Design the body of a small air gripper, 600 a year. Heights are from its mounting face.

- Three jaws, 120° apart, slide radially: feet 10 wide, 4.94 high, undersides at 37.03; necks 5.94 wide.
- A wedge, 22 across with 5.7 wide arms, moves between 33 and 47.5.
- Its piston, for bore 16, carries a magnet. The seal sweeps 10.55 to 18.05, at up to 8 bar.
- A rod bush, 8.03 across, seats from 29.5 to 32.5. A 14.8 spring bears at 29.5.
- An end cap, flange 16.8, is held by a DIN 472 17 x 1 ring at 1.8.
- A 27.9 x 0.91 cover ends flush at 49, on three M2 screws.
- The adapter has three M3 threads on a 23 circle, midway between jaws. Two 3 mm pins on a 24 circle, in line with two of the jaws, locate it, or one of them and a 17 spigot, 1 high.
- Add two M5 ports, a groove for a 4 mm switch, and room for a 23.9 x 3.9 x 0.3 plate.

Cylinder and jaw guides must share an axis, so I keep them in one piece of 6061-T6. It is turned from bar, then milled. Hard anodising gives the steel jaws a hard track, and aluminium lets the magnet's field reach the switch.

The bore is 16. Along it, a body 30 across leaves 1.8 mm of wall on each side of the 3.4 mm mounting holes. Notches 6 wide and 12 deep take the screw heads between the jaws.

The T-slots are 5 high and 6 wide at the neck, for 0.06 mm of play. Pockets below them leave 0.5 mm under the wedge's arms. A floor 3 mm thick seats the bush and carries the spring.

Both ports open on one flat, which seals their gaskets. Their 1 mm airways enter at 7.2 and 26.8, outside the seal's sweep. The type plate's pocket is deep enough to keep the plate under the round surface.

The model, in CadQuery:

```python
"""Housing."""

import math
import cadquery as cq

BODY_D, BODY_H, BODY_EDGE = 30, 49, 0.15
FRONT = 270
JAW_ANGLES = [(FRONT + 120 * k) % 360 for k in range(3)]
NOTCH_ANGLES = [(a + 60) % 360 for a in JAW_ANGLES]
NOTCH_W, NOTCH_DEPTH = 6, 12
BOLT_R, BOLT_HOLE = 11.5, 3.4  # ISO 273 clearance for M3
DOWEL_R, DOWEL_ANGLES, DOWEL_D, DOWEL_DEPTH = 12, JAW_ANGLES[1:], 3, 4  # H7 for ISO 2338 pins; the adapter takes both, or one and the pilot
DOWEL_DRILL, DOWEL_DRILL_DEPTH = 2.8, 5
LEAD_IN, SMALL_EDGE = 0.3, 0.2
DRILL_POINT = 118
GUIDE_Z, GUIDE_H, GUIDE_W, SLOT_W = 37, 5, 10.2, 6
POCKET_Z, POCKET_R, HUB_ROOM_D = 32.5, 10.5, 9  # room for the wedge
BORE = 16
BORE_TOP = 29.5
SEAL_RAMP = 20  # lead-in angle where an O-ring passes
CAP_SEAT_D, CAP_SEAT_Z, BORE_RAMP_L = 17, 3.7, 0.6  # its mouth is the H8 pilot for the adapter's spigot
CLIP_Z = 1.8
CLIP_GROOVE_D = 17.8
CLIP_GROOVE_W = 1.1
BUSH_SEAT_D = 8
PORT_ANGLE, PORT_ZS = FRONT + 30, (6.5, 27.5)
FLAT_R, FLAT_W = 14.2, 9
PORT_D, PORT_PITCH, PORT_THREAD, PORT_DEPTH = 5, 0.8, 4.2, 5.4
AIRWAY_D = 1  # chokes the exhaust, so that the piston meets its stops at about 0.8 m/s at most
AIRWAY_SHIFT = 0.7  # off the ports' axes, clear of the end cap and of the spring's last coil
AIRWAY_ZS = (PORT_ZS[0] + AIRWAY_SHIFT, PORT_ZS[1] - AIRWAY_SHIFT)
GROOVE_R, GROOVE_D, GROOVE_MOUTH, GROOVE_L = 12.5, 4.1, 3, 29
PLATE_ANGLE, PLATE_Z, PLATE_SEAT_R = FRONT - 30, 17, 14.55
PLATE_POCKET_L = 24.2
PLATE_POCKET_W = 4.2
RECESS_D = 28.2
RECESS_DEPTH = 0.9
COVER_Z = BODY_H - RECESS_DEPTH
SCREW_R, SCREW_ANGLES = 12, [(a + 35) % 360 for a in JAW_ANGLES]
SCREW_D = 2
SCREW_PITCH = 0.4
SCREW_THREAD = 4
SCREW_DRILL_DEPTH = 5.2


def ramp(length):
    """The radial rise of an O-ring's lead-in."""
    return length * math.tan(math.radians(SEAL_RAMP))


def point_length(d):
    """The length of a twist drill's point."""
    return d / 2 / math.tan(math.radians(DRILL_POINT / 2))


def polar(r, angle, z=0):
    return (r * math.cos(math.radians(angle)), r * math.sin(math.radians(angle)), z)


def side_plane(r, angle, z):
    """Faces outward from the housing: x runs round it, y up."""
    return cq.Plane(origin=polar(r, angle, z), xDir=polar(1, angle + 90), normal=polar(1, angle))


def drilled(plane, *steps, lead_in=0, pointed=True):
    """A stepped hole of (diameter, depth) under a plane, with a 45 degree lead-in; the last step ends in the drill's point."""
    outline, top = [(0, 0)], 0
    if lead_in:
        outline.append((steps[0][0] / 2 + lead_in, 0))
        top = lead_in
    for d, depth in steps:
        outline += [(d / 2, -top), (d / 2, -depth)]
        top = depth
    outline.append((0, -top - pointed * point_length(steps[-1][0])))
    section = cq.Plane(origin=plane.origin, xDir=plane.xDir, normal=plane.yDir * -1)
    return cq.Workplane(section).polyline(outline).close().revolve(360, (0, 0, 0), (0, 1, 0))


CYLINDER_PROFILE = [(CAP_SEAT_D + 2 * LEAD_IN, 0), (CAP_SEAT_D, LEAD_IN), (CAP_SEAT_D, CAP_SEAT_Z),
                    (BORE + 2 * ramp(BORE_RAMP_L), CAP_SEAT_Z), (BORE, CAP_SEAT_Z + BORE_RAMP_L), (BORE, BORE_TOP)]
NOTCH_EDGE_R = math.sqrt(BODY_D**2 - NOTCH_W**2) / 2 - SMALL_EDGE

housing = cq.Workplane("XY").circle(BODY_D / 2).extrude(BODY_H).edges("%CIRCLE").chamfer(BODY_EDGE)

# Cap seat, cylinder, bush seat, room for the wedge's hub, cover recess
profile = [(0, 0), *CYLINDER_PROFILE, (BUSH_SEAT_D + 2 * LEAD_IN, BORE_TOP), (BUSH_SEAT_D, BORE_TOP + LEAD_IN), (BUSH_SEAT_D, POCKET_Z),
           (HUB_ROOM_D, POCKET_Z), (HUB_ROOM_D, COVER_Z), (RECESS_D, COVER_Z), (RECESS_D, BODY_H), (0, BODY_H)]
housing = housing.cut(
    cq.Workplane("XZ").polyline([(d / 2, z) for d, z in profile]).close().revolve(360, (0, 0, 0), (0, 1, 0))
)
housing = housing.cut(cq.Workplane(origin=(0, 0, CLIP_Z)).circle(CLIP_GROOVE_D / 2).extrude(CLIP_GROOVE_W))

# T-slots
for width, height in ((GUIDE_W, GUIDE_H), (SLOT_W, BODY_H - GUIDE_Z)):
    slot = cq.Workplane(origin=(0, 0, GUIDE_Z)).box(BODY_D, width, height, centered=(False, True, False))
    for angle in JAW_ANGLES:
        housing = housing.cut(slot.rotate((0, 0, 0), (0, 0, 1), angle))

# Pockets for the wedge's arms
pocket = (
    cq.Workplane(origin=(0, 0, POCKET_Z))
    .center(POCKET_R / 2, 0)
    .slot2D(POCKET_R + SLOT_W, SLOT_W)
    .extrude(GUIDE_Z - POCKET_Z)
)
for angle in JAW_ANGLES:
    housing = housing.cut(pocket.rotate((0, 0, 0), (0, 0, 1), angle))

# Mounting: room for the heads of the three mounting screws
notch = (
    cq.Workplane(origin=(0, 0, BODY_H - NOTCH_DEPTH))
    .moveTo(BOLT_R, -NOTCH_W / 2)
    .lineTo(NOTCH_EDGE_R, -NOTCH_W / 2)
    .lineTo(NOTCH_EDGE_R + NOTCH_W / 2, -NOTCH_W)
    .lineTo(NOTCH_EDGE_R + NOTCH_W / 2, NOTCH_W)
    .lineTo(NOTCH_EDGE_R, NOTCH_W / 2)
    .lineTo(BOLT_R, NOTCH_W / 2)
    .threePointArc((BOLT_R - NOTCH_W / 2, 0), (BOLT_R, -NOTCH_W / 2))
    .close()
    .extrude(NOTCH_DEPTH)
)
for angle in NOTCH_ANGLES:
    housing = housing.cut(notch.rotate((0, 0, 0), (0, 0, 1), angle))
housing = (
    housing.copyWorkplane(cq.Workplane(origin=(0, 0, BODY_H - NOTCH_DEPTH)))
    .pushPoints([polar(BOLT_R, a) for a in NOTCH_ANGLES])
    .cskHole(BOLT_HOLE, BOLT_HOLE + 2 * SMALL_EDGE, DRILL_POINT)
)
for angle in DOWEL_ANGLES:
    dowel = cq.Plane(origin=polar(DOWEL_R, angle), xDir=(1, 0, 0), normal=(0, 0, -1))
    housing = housing.cut(drilled(dowel, (DOWEL_D, DOWEL_DEPTH), (DOWEL_DRILL, DOWEL_DRILL_DEPTH), lead_in=LEAD_IN))

# Cover screws
for angle in SCREW_ANGLES:
    screw = cq.Plane(origin=polar(SCREW_R, angle, COVER_Z), xDir=(1, 0, 0), normal=(0, 0, 1))
    housing = housing.cut(drilled(screw, (SCREW_D, SCREW_THREAD), (SCREW_D - SCREW_PITCH, SCREW_DRILL_DEPTH)))

# Port flat, ports and airways
housing = housing.cut(
    cq.Workplane(side_plane(FLAT_R, PORT_ANGLE, sum(PORT_ZS) / 2))
    .slot2D(PORT_ZS[1] - PORT_ZS[0] + FLAT_W, FLAT_W, 90)
    .extrude(BODY_D / 2)
)
for z, airway_z in zip(PORT_ZS, AIRWAY_ZS):
    port = side_plane(FLAT_R, PORT_ANGLE, z)
    airway = side_plane(FLAT_R, PORT_ANGLE, airway_z)
    housing = housing.cut(drilled(port, (PORT_D, PORT_THREAD), (PORT_D - PORT_PITCH, PORT_DEPTH), pointed=False))
    housing = housing.cut(drilled(airway, (AIRWAY_D, PORT_DEPTH + AIRWAY_D)))

# Switch groove
entry = cq.Plane(origin=polar(GROOVE_R, FRONT), xDir=(1, 0, 0), normal=(0, 0, -1))
housing = housing.cut(drilled(entry, (GROOVE_D, GROOVE_L), lead_in=SMALL_EDGE))  # spares the lead where it leaves the groove
housing = housing.cut(
    cq.Workplane(side_plane(GROOVE_R, FRONT, 0)).slot2D(2 * GROOVE_L, GROOVE_MOUTH, 90).extrude(BODY_D / 2)
)

# Pocket for the name plate
housing = housing.cut(
    cq.Workplane(side_plane(PLATE_SEAT_R, PLATE_ANGLE, PLATE_Z))
    .slot2D(PLATE_POCKET_L, PLATE_POCKET_W, 90)
    .extrude(BODY_D / 2)
)

result = housing
```
